Design the bracket that carries a drone's tilting camera; 300 a year. Datum: the tilt axis; x right, y rearward, z up.

- Camera: drum of radius 20, x -12 to 24, 36 g, turning ±90°. Its stop lug, 2.6 wide, with round ends centred 16° apart at radius 12, faces forward when level and reaches x 27. Stop it 3° past each end.
- Servo: face at x 33, 16 mm horn on the axis, 0.35 N m stall. M2 threads at y 22.5, z ±3.3; 2 mm dowels at y 11, z ±3.3, standing out 4.5.
- Sensor housing with the camera's other bearing: x -56 to -13, z -21 to 18.5, open at y 26. 2.2 mm tapping screws at (x,z) (-36,14), (-50,-17), (-24,-17); 2 mm dowels at x -13, y 23.5, z 8 and -15. Leads leave near (-28,-8).
- Servo hood: meets x 30.5, 2.2 mm tapping screws at (y,z) (2,16.5), (8,-16.5).
- Rubber dampers: 5.5 mm necks, 2.5 mm grip, underside z -21, at (x,y) (-9.5,33), (20,33). Sensor housing and hood each stand on one more, at (-26.5,-5.5) and (38.5,-5.5). Only the rear two have safety pins through them; if the rubber pulls out in a crash, these hold the whole assembly by the bracket.

Servo and bearing must share one axis. Crashes reach 520 m/s².

Servo and far bearing sit on different parts, so their alignment decides this one. I print it in PA12 as a single L: a 5 mm cheek for the servo and a 2.4 mm back that also closes the sensor housing. Printed holes are not accurate enough for dowels. One slot for a servo dowel is milled, and the other three holes are reamed in a jig that locates in it. The slot is 0.4 mm longer than its dowel needs, along the line between the two, so their spacing cannot bind.

A 17.5 mm hole lets the horn through the cheek. Round it runs a groove 3.2 mm wide and 2 mm deep for the stop lug. At stall the lug pushes with 0.35 / 0.012 = 29 N, and 3 mm of cheek remains under the groove.

Bosses carry the servo's face out to x 33. Behind the back, a 2.5 mm shelf takes the two dampers, with chamfered holes for pulling them in and a rib to the back. A slotted port passes the sensor's leads.

CAD program (build123d, mm):

```python
"""Camera cradle. The servo's cheek, a back that also closes the sensor housing, and a shelf for the rear dampers. Four dowels, in a slot and three holes reamed in one jig, put servo and idler on one axis."""

import math
from build123d import *

CLEAR_M2 = 2.6
PILOT = 1.7
PLAY = 0.3                       # between a printed or moulded face and what it must clear
LEAD_IN = 0.5                    # chamfer of the holes that the dampers are pulled into
BAR_FOOT = -21
BAR_BACK = 26
SENSOR_FROM = -56
SENSOR_TO = -13
SENSOR_TOP = 18.5
BACK_LUG, LUG_EYE = (-24, -10.5, 21.5), (-21.5, -18.5)  # from, to and top of the lug on the cradle's back; its eye
BACK_SCREWS, BACK, SENSOR_PORT = [(-36, 14), (-50, -17), (-24, -17)], 2.4, (-28, -8)
CHEEK_FROM = 25.5
CHEEK_TO = 30.5
CHEEK_R = 20.5
CHEEK_FLAT = 16.5
FLANGE_SCREWS = [(2, 16.5), (8, -16.5)]
DOWEL = (2, 8)
DOWEL_HOLE = 5
HOUSING_DOWELS, DOWEL_BOSS = [(23.5, 8), (23.5, -15)], 5  # they line the idler bearing up with the servo
SERVO_FACE = 33
SERVO_SCREWS, SERVO_DOWELS = [[(y, s * 3.3) for s in (-1, 1)] for y in (22.5, 11)]
DOWEL_SLOT = (0.4, 2.03)         # the servo's second dowel stands in a slot: between its centres, and its width
HORN_D = 16
LUG_R, LUG_WIDTH, LUG_ARC = 12, 2.6, 16
TILT_RANGE, TILT_OVERRUN = 90, 3
BAR_DAMPERS = [(-26.5, -5.5), (38.5, -5.5), (-9.5, 33), (20, 33)]
BAR_DAMPER = (10, 6, 5.5, 2.5)   # body, gap, neck, upper plate
DOWN = (Align.CENTER, Align.CENTER, Align.MAX)
CUT = Mode.SUBTRACT


def outline(points, mode=Mode.ADD):
    Polygon(*points, align=None, mode=mode)


def patch(x0, x1, y0, y1, radius=0, mode=Mode.ADD):
    """A rectangle between its limits."""
    with Locations(((x0 + x1) / 2, (y0 + y1) / 2)):
        if radius:
            RectangleRounded(abs(x1 - x0), abs(y1 - y0), radius, mode=mode)
        else:
            Rectangle(abs(x1 - x0), abs(y1 - y0), mode=mode)


def block(x0, x1, y0, y1, z0, z1, mode=Mode.ADD):
    """A box between its limits."""
    with Locations(((x0 + x1) / 2, (y0 + y1) / 2, (z0 + z1) / 2)):
        Box(abs(x1 - x0), abs(y1 - y0), abs(z1 - z0), mode=mode)


def rounds(axis, spots, diameter, start, end, mode=Mode.ADD):
    """Bosses or holes along an axis, from start to end; spots give the other two coordinates in the order x, y, z."""
    turn = {"x": (0, 90, 0), "y": (90, 0, 0), "z": (0, 0, 0)}[axis]
    k = "xyz".index(axis)
    with Locations(*[(*spot[:k], (start + end) / 2, *spot[k:]) for spot in spots]):
        Cylinder(diameter / 2, abs(end - start), rotation=turn, mode=mode)


def across(y):
    """The plane across the product at y, with x and z as its axes; its normal points forward."""
    return Plane.XZ.offset(-y)


def lead_in(plane, diameter, size=0.4):
    """Chamfers the mouth of a bore; the plane's normal points out of it."""
    with Locations(plane):
        Cone(diameter / 2 - 0.1, diameter / 2 + size, size + 0.1, align=DOWN, mode=CUT)


def damper_holes(spots, damper, start, end):
    """Holes for the necks of dampers, with a lead-in at start, where their heads enter."""
    rounds("z", spots, damper[2], start, end, CUT)
    for spot in spots:
        lead_in(Plane((*spot, start), z_dir=(0, 0, start - end)), damper[2], LEAD_IN)


AXIS = [(0, 0)]


def dowel_lugs(face, back, floor):
    """Two reamed lugs against the bar's back, from the face at which housing and cradle meet."""
    for y, z in HOUSING_DOWELS:
        block(face, back, y - DOWEL_BOSS / 2, BAR_BACK, z - DOWEL_BOSS / 2, z + DOWEL_BOSS / 2)
        rounds("x", [(y, z)], DOWEL[0], face, floor, CUT)
        lead_in(Plane((face, y, z), z_dir=(face - back, 0, 0)), DOWEL[0], 0.3)


def cheek_section():
    """Round behind and above, flat in front and square at the chin."""
    with BuildSketch() as section:
        Circle(CHEEK_R)
        patch(-CHEEK_R, 0, BAR_FOOT, 0)
        patch(-2 * CHEEK_R, -CHEEK_FLAT, BAR_FOOT, CHEEK_R, mode=CUT)
        fillet(section.vertices().group_by(Axis.X)[0].sort_by(Axis.Y)[-1], 10)
        fillet(section.vertices().group_by(Axis.X)[0].sort_by(Axis.Y)[0], 3)
    return section.sketch


back, shelf, (left, y), (right, _), cheek = BAR_BACK + BACK, BAR_FOOT + BAR_DAMPER[3], *BAR_DAMPERS[2:], cheek_section()
with BuildPart() as cradle:
    with BuildSketch(Plane.YZ.offset(CHEEK_FROM)):
        add(cheek)
        patch(0, back, BAR_FOOT, 12)
    extrude(amount=CHEEK_TO - CHEEK_FROM)
    chamfer(cradle.edges().filter_by(Plane.YZ).filter_by(lambda e: e.center().Y < 0 or e.geom_type == GeomType.CIRCLE), 0.5)
    with BuildSketch(across(BAR_BACK)):
        patch(*BACK_LUG[:2], 10, BACK_LUG[2], 0.6)
        patch(*LUG_EYE, SENSOR_TOP, BACK_LUG[2] - 1.2, mode=CUT)
    extrude(amount=-BACK)
    with BuildSketch(across(BAR_BACK)):
        patch(SENSOR_FROM + 1, SENSOR_TO, BAR_FOOT, SENSOR_TOP, 1.5)
        patch(SENSOR_TO - 2, CHEEK_TO, BAR_FOOT, 12)
        with Locations(*BACK_SCREWS):
            Circle(CLEAR_M2 / 2, mode=CUT)
        with Locations(SENSOR_PORT):
            SlotOverall(16, 7, mode=CUT)
    extrude(amount=-BACK)
    dowel_lugs(SENSOR_TO, SENSOR_TO + DOWEL_HOLE + 2, SENSOR_TO + DOWEL_HOLE)
    with BuildSketch(Plane.XY.offset(BAR_FOOT)):
        patch(left - 7, right + 7, BAR_BACK + 0.5, y + 5.5, 2)
    extrude(amount=BAR_DAMPER[3])
    damper_holes(BAR_DAMPERS[2:], BAR_DAMPER, BAR_FOOT, shelf)
    with BuildSketch(Plane.YZ.offset((left + right) / 2)):
        outline([(back - 1, shelf - 1), (y + 5, shelf - 1), (back - 1, shelf + 10)])
    extrude(amount=1, both=True)
    rounds("x", SERVO_SCREWS + SERVO_DOWELS, 4.6, CHEEK_TO, SERVO_FACE)
    rounds("x", SERVO_SCREWS, 2.2, CHEEK_FROM, SERVO_FACE, CUT)
    rounds("x", SERVO_DOWELS[:1], DOWEL[0], SERVO_FACE - DOWEL_HOLE, SERVO_FACE, CUT)
    lead_in(Plane((SERVO_FACE, *SERVO_DOWELS[0]), z_dir=(1, 0, 0)), DOWEL[0], 0.3)
    with BuildSketch(Plane.YZ.offset(SERVO_FACE)):
        with Locations(SERVO_DOWELS[1]):
            SlotCenterToCenter(*DOWEL_SLOT, rotation=90)
    extrude(amount=-DOWEL_HOLE, mode=CUT)
    chamfer(cradle.edges(Select.LAST).group_by(Axis.X)[-1], 0.3)
    rounds("x", AXIS, HORN_D + 1.5, CHEEK_FROM, CHEEK_TO, CUT)
    rounds("x", FLANGE_SCREWS, PILOT, CHEEK_FROM, CHEEK_TO, CUT)
    with BuildSketch(Plane.YZ.offset(CHEEK_FROM)):  # the stop lug runs in this groove
        with BuildLine():
            half = TILT_RANGE + TILT_OVERRUN + LUG_ARC / 2 - math.degrees(PLAY / LUG_R)
            track = CenterArc((0, 0), LUG_R, 180 - half, 2 * half)
        SlotArc(track, LUG_WIDTH + 2 * PLAY)
    extrude(amount=2, mode=CUT)

result = cradle.part
```
